A small open box on a scooter's handlebar needs a closed top, to which the rider sticks a phone holder. Origin at the middle of the box's opening, z 0 at its rim, in mm.

- Opening: 91 × 56 with corners of 5 radius; the top should lie flush with the rim.
- Four seats in the box at (±39,±23.5), z −7.5. Tapping screws of 2.2 mm come up through them and stand 5 above.
- Phone holder: on a round adhesive pad, 33 across, near the middle.
- Holder and phone weigh 0.4 kg; bumps of 3 g make that 12 N.
- Rain and sun; always in the rider's view.
- 20,000 a year.

The rider looks at this panel all the time, so nothing may break its top: the screws come from below into blind holes. It is moulded in black ASA, 2 mm thick, which is ample for 12 N spread over a 33 mm pad. ABS is about as strong and shrinks alike, but it fades and turns brittle in the sun, and the panel is unpainted.

The panel is 90.5 × 55.5 mm at its underside, with corners of 4.75 mm, leaving an even seam of about 0.3 mm in the opening. Its sides have 3° of draft and a 0.4 mm chamfer round the top, so a slight step against the rim doesn't show as a sharp edge. The seam isn't sealed, so rain runs through it into the box, which has no drain. The box's designer is asked for a 4 mm hole through its floor at (−39,12), by the edge nearest the rider, where it hangs lowest. At the middle of that edge the hole would drip onto a steel screw of the handlebar's clamp.

Four bosses, 4.6 mm across, reach down to the seats at z −7.5 and set the top flush. Their 1.7 mm holes are 5.5 mm deep, a little more than the screws need, and end at the panel's underside. The full 2 mm stays above them. Where the bosses meet the panel, though, their walls are 1.55 mm thick, 77% of its 2 mm, and above about 60% a boss can leave a sink mark. Walls of 1.2 mm would avoid that, but they'd leave the bosses 4.1 mm across at most, under twice the screws' 2.2 mm, and the screws could split them. So the mould gives the top a fine spark-eroded texture, about 2 µm Ra, which hides the four and still lets the pad stick.

The part in FreeCAD (millimetres):

```python
"""Pod lid. A panel of black ASA with a finely textured top, let in flush with the box's rim. Here the middle of the box's opening, at its rim, is (1, 0, 38)."""

import math
import FreeCAD as App
import Part
from FreeCAD import Vector

pod = (95, 60)
pod_r = 7
pod_shift = 1
pod_top = 38
pod_wall = 2
pod_seam = 0.25
pod_screws = [(pod_shift + a * 39, b * 23.5) for a in (-1, 1) for b in (-1, 1)]


def tan(angle):
    return math.tan(math.radians(angle))


def post(at, root, tip, d, slope=0.0):
    """An upright boss or hole from z = root to z = tip, d across at its tip and drafted toward its root."""
    height = abs(tip - root)
    return Part.makeCone(d / 2 + height * tan(slope), d / 2, height, Vector(*at, root), Vector(0, 0, tip - root))


def rounded_rectangle(size, r, at, z):
    """The outline of a round-cornered rectangle, centred on at."""
    x, y = size[0] / 2 - r, size[1] / 2 - r
    arcs = []
    for i, (a, b) in enumerate([(1, 1), (-1, 1), (-1, -1), (1, -1)]):
        centre = Vector(at[0] + a * x, at[1] + b * y, z)
        arcs.append(Part.makeCircle(r, centre, Vector(0, 0, 1), i * 90, (i + 1) * 90))
    edges = []
    for i, arc in enumerate(arcs):
        following = arcs[(i + 1) % 4]
        start = arc.valueAt(arc.LastParameter)
        end = following.valueAt(following.FirstParameter)
        edges += [arc, Part.makeLine(start, end)]
    return Part.Wire(edges)


def block(size, r, root, tip, slope=0.0, at=(0, 0)):
    """A round-cornered block of that size at z = root, drafted toward z = tip."""
    draft = abs(tip - root) * tan(slope)
    tip_size = (size[0] - 2 * draft, size[1] - 2 * draft)
    return Part.makeLoft([rounded_rectangle(size, r, at, root), rounded_rectangle(tip_size, r - draft, at, tip)], True, True)


pod_screw_z, pod_under = 29, pod_top - pod_wall

inset = pod_wall + pod_seam
lid = block((pod[0] - 2 * inset, pod[1] - 2 * inset), pod_r - inset, pod_under, pod_top, 3, (pod_shift, 0))
lid = lid.makeChamfer(0.4, [e for e in lid.Edges if e.CenterOfMass.z > pod_top - 0.01])
lid = lid.multiFuse([post(at, pod_top - 1, pod_screw_z + 1.5, 4.6, 1) for at in pod_screws]).removeSplitter()
lid = lid.cut([post(at, pod_screw_z + 1, pod_under, 1.7, 0.5) for at in pod_screws])

result = lid
Part.show(result)
```
